Datum for this one: the shoulder axis, with y across the arm and y = 0 midway between two facing servos. The part is the upper arm of a desktop robot. It swings from 35° behind upright to 65° in front.

Shoulder: a fixed lug fills y = −2 to 7, 12 mm wide, widening below. A 4 mm brass tube through it runs from y = −11.4 to 12.6. A servo horn, 16 mm long and 1.5 thick, has its inner face at y = 13 and takes 1.4 × 5 mm screws at 6 and 12 mm from the axis. With the arm upright, a driver reaches them only through a window from 6 mm above the axis to 17 below. A crank hub, radius 4.5 mm, ends at y = −7.2; the crank's bar round it lies beyond −9.6.

Elbow, 80 mm away: a forearm and a plate, together filling y = −3.5 to 10.1, turn on a 4 mm tube 22 mm long. The forearm, 14.4 mm deep, folds to 38° from the arm. Its tail, 2.5 mm deep below its centre line, folds to 24° behind.

Load: about 90 g at the elbow, 0.18 N m at stall. 150 a year, indoors.

Both ends have to straddle something, so the arm is a beam 22.8 mm wide with a fork at each end. It tapers from 7 mm radius at the shoulder to 5 mm at the elbow.

The fold angles set the elbow fork's depth. The arm's half-width there is 5.5 mm, so the forearm needs 7.2/sin 38° + 5.5/tan 38° = 18.7 mm and the tail 2.5/sin 24° + 5.5/tan 24° = 18.5 mm. I make it 19 mm. Its cheeks are 4 mm thick, with raised thrust faces that leave 0.1 mm a side.

The shoulder fork clears the lug by 0.3 mm a side, so the lug also locates the arm sideways. The horn's pocket runs down a short tail below the axis, because only there can its screws be reached through the window.

It is PLA, printed lying on its front face, so the beads run along the beam and both forks stand upright. Two bays behind a 2 mm web save weight. The bores are reamed in line to 4.03 mm.

CAD program (CadQuery, mm):

```python
"""Main arm. The shoulder axis is the z axis. z = 0 is the far face, at the brief's y = 14.7, and z runs toward the brief's -y, the near side; x runs up to the elbow, and +y is the front."""

import math
import cadquery as cq

LINK_L = 80  # main arm, forearm and the three links, between centres
LEVER_PILOT = 1.1
LEAD_IN = 0.4  # chamfer at the mouths of bores, seats and forks
PLAY = 0.1  # left along a pivot, beside each boss or washer that lies between two links
BOSS_D, BOSS_H = 9.6, 0.5  # printed thrust faces between the links
GAP = BOSS_H + PLAY
TUBE_HOLE = 4.03
HORN_TOP = 15
HORN_HUB_D, HORN_ROOT_W, HORN_TIP_W, HORN_REACH = 7.2, 5.4, 3.2, 16
HORN_HOLES = (6, 8, 10, 12, 14)
HORN_SCREWED = (HORN_HOLES[0], HORN_HOLES[-2])  # the two holes by which a single horn is screwed to its link
HORN_PLAY = 0.15  # of a pocket, round its horn
TOWER_L = 56
POST_NEAR = -2
POST_T = 9
POST_FAR = POST_NEAR + POST_T
EAR_Y = TOWER_L / 2  # outer face of the servos' mounting ears; HORN_TOP is measured from it
HORN_Y = EAR_Y - HORN_TOP
FOREARM_T, FOREARM_Y = 5, -1  # across the arm
LINK_T = 4
CRANK_BOSS_R, CRANK_HUB_H, CRANK_PIN_H = 4.5, 2.4, 1.4  # the crank's bosses, toward the arm: radius, and height at its hub and at its pin
PLATE_T = 8
ARM_HUB_R, ARM_EYE_R, ARM_PAD_L, ARM_PAD_H = 7, 5, 15.5, 1
ARM_TAIL_R = 4  # round the horn's tip, under the shoulder
ARM_CHEEK, ARM_FORK_DEPTH = 4, 19  # fork at the elbow
ARM_FOOT_DEPTH, ARM_WEB, ARM_SOLID_L, ARM_RIB_X = 8.5, 2, 19, 42  # the channel opens to the rear
SIDE_PLAY = 0.3  # between crank, main arm and middle lug
FOREARM_NEAR, FOREARM_FAR = FOREARM_Y - FOREARM_T / 2, FOREARM_Y + FOREARM_T / 2
FORK_NEAR = FOREARM_NEAR - GAP
ARM_NEAR = FORK_NEAR - ARM_CHEEK
CRANK_FAR = FORK_NEAR - LINK_T - PLAY - CRANK_PIN_H
FOOT_NEAR = CRANK_FAR + CRANK_HUB_H + SIDE_PLAY
PLATE_NEAR = FOREARM_FAR + GAP
PLATE_FAR = PLATE_NEAR + PLATE_T
FORK_FAR = PLATE_FAR + GAP
ARM_FAR = FORK_FAR + ARM_CHEEK
ARM_POCKET = ARM_FAR - HORN_Y


def polar(length, angle, start=(0, 0)):
    return (start[0] + length * math.cos(math.radians(angle)), start[1] + length * math.sin(math.radians(angle)))


ARM_TAPER = math.degrees(math.asin((ARM_HUB_R - ARM_EYE_R) / LINK_L))  # the main arm is drawn with its front face along x
ARM_EYE = polar(LINK_L, ARM_TAPER)
ARM_TAIL = polar(HORN_TIP_W / 2 - HORN_REACH, ARM_TAPER)
ARM_PILOTS = [polar(-r, ARM_TAPER) for r in HORN_SCREWED]


def tapered(a, ra, b, rb):
    """Two round ends with straight flanks."""
    along = math.degrees(math.atan2(b[1] - a[1], b[0] - a[0]))
    off = math.degrees(math.acos((ra - rb) / math.dist(a, b)))
    return (
        cq.Workplane("XY")
        .moveTo(*polar(ra, along + off, a))
        .threePointArc(polar(-ra, along, a), polar(ra, along - off, a))
        .lineTo(*polar(rb, along - off, b))
        .threePointArc(polar(rb, along, b), polar(rb, along + off, b))
        .close()
    )


def horn_outline(play=0.0):
    """A servo horn seen along its shaft, its arm on +x."""
    hub, root, end = HORN_HUB_D / 2 + play, HORN_ROOT_W / 2 + play, HORN_TIP_W / 2 + play
    centre = (HORN_REACH - HORN_TIP_W / 2, 0)
    off = math.degrees(math.acos((root - end) / centre[0]))
    meet = off - math.degrees(math.acos(root / hub))  # where the arm's flanks leave the hub
    return (
        cq.Workplane("XY")
        .moveTo(*polar(hub, meet))
        .threePointArc((-hub, 0), polar(hub, -meet))
        .lineTo(*polar(end, -off, centre))
        .threePointArc(polar(end, 0, centre), polar(end, off, centre))
        .close()
    )


def boss():
    """A thrust face on z = 0; its flank leads the next link in, and prints on an upright wall."""
    return cq.Workplane("XY").circle(BOSS_D / 2).extrude(BOSS_H, taper=45)


def bore(d, length):
    """A through hole from z = 0 up, with a lead-in at both ends."""
    return (
        cq.Workplane("XZ")
        .polyline([(0, 0), (d / 2 + LEAD_IN, 0), (d / 2, LEAD_IN), (d / 2, length - LEAD_IN), (d / 2 + LEAD_IN, length), (0, length)])
        .close()
        .revolve(360, (0, 0), (0, 1))
    )


def horn_pocket(depth):
    """From z = 0 up, with a lead-in."""
    lead_in = horn_outline(HORN_PLAY + LEAD_IN).extrude(LEAD_IN + 0.1, taper=45)
    return horn_outline(HORN_PLAY).extrude(depth).union(lead_in)


def rounded_block(length, depth, height, r):
    """A centred block, its edges along y rounded."""
    return cq.Workplane("XY").box(length, depth, height).edges("|Y").fillet(r)


width, foot = ARM_FAR - ARM_NEAR, ARM_FAR - FOOT_NEAR
foot_slot, far_foot, fork_x = POST_T + 2 * SIDE_PLAY, ARM_FAR - POST_FAR - SIDE_PLAY, LINK_L - ARM_FORK_DEPTH
arm = tapered((0, 0), ARM_HUB_R, ARM_EYE, ARM_EYE_R).extrude(width + ARM_PAD_H)

# The near face steps back above its pad, and below it for the crank's hub
arm = arm.cut(
    cq.Workplane("XZ")
    .polyline([(ARM_PAD_L - ARM_PAD_H, width + ARM_PAD_H), (ARM_PAD_L, width), (2 * LINK_L, width), (2 * LINK_L, width + ARM_PAD_H)])
    .close()
    .extrude(2 * ARM_HUB_R, both=True)
)
arm = arm.cut(
    cq.Workplane("XY")
    .box(LINK_L, 4 * ARM_HUB_R, width, centered=(False, True, False))
    .translate((CRANK_BOSS_R + 1 - LINK_L, 0, foot))
)
# Fork round forearm and elbow plate
arm = arm.cut(
    rounded_block(LINK_L, 4 * ARM_HUB_R, FORK_FAR - FORK_NEAR, 1.5).translate((fork_x + LINK_L / 2, 0, width / 2))
)
# Fork round the tower's middle lug
arm = arm.cut(
    rounded_block(LINK_L, 4 * ARM_HUB_R, foot_slot, 1).translate((ARM_FOOT_DEPTH - LINK_L / 2, 0, far_foot + foot_slot / 2))
)

# Two bays behind the front web
for start, end in ((ARM_SOLID_L, ARM_RIB_X), (ARM_RIB_X + ARM_WEB, fork_x - ARM_WEB)):
    bay = rounded_block(end - start, 2 * ARM_HUB_R, width - 3 * ARM_WEB, 2)
    arm = arm.cut(bay.translate(((start + end) / 2, -ARM_WEB, width / 2)))

# Thrust faces in the elbow's fork
arm = arm.union(boss().translate((*ARM_EYE, ARM_CHEEK)))
arm = arm.union(boss().mirror("XY").translate((*ARM_EYE, width - ARM_CHEEK)))

# Tail for the shoulder servo's horn: it points down, so that its screws are driven through the tower's empty window
tip = [polar(ARM_TAIL_R, a, ARM_TAIL) for a in (135, 200, 260)]
arm = arm.union(
    cq.Workplane("XY")
    .moveTo(*tip[0])
    .threePointArc(tip[1], tip[2])
    .lineTo(0, 1 - ARM_HUB_R)
    .lineTo(0, ARM_HUB_R)
    .lineTo(tip[0][0] + ARM_HUB_R - tip[0][1], ARM_HUB_R)
    .close()
    .extrude(far_foot)
)
arm = arm.cut(horn_pocket(ARM_POCKET).rotate((0, 0, 0), (0, 0, 1), ARM_TAPER + 180))
arm = arm.cut(cq.Workplane("XY").pushPoints(ARM_PILOTS).circle(LEVER_PILOT / 2).extrude(far_foot))

cheek = ARM_CHEEK + BOSS_H
for centre, low, high in (((0, 0), ARM_POCKET, far_foot), ((0, 0), far_foot + foot_slot, foot), (ARM_EYE, 0, cheek), (ARM_EYE, width - cheek, width)):
    arm = arm.cut(bore(TUBE_HOLE, high - low).translate((*centre, low)))

result = arm
```
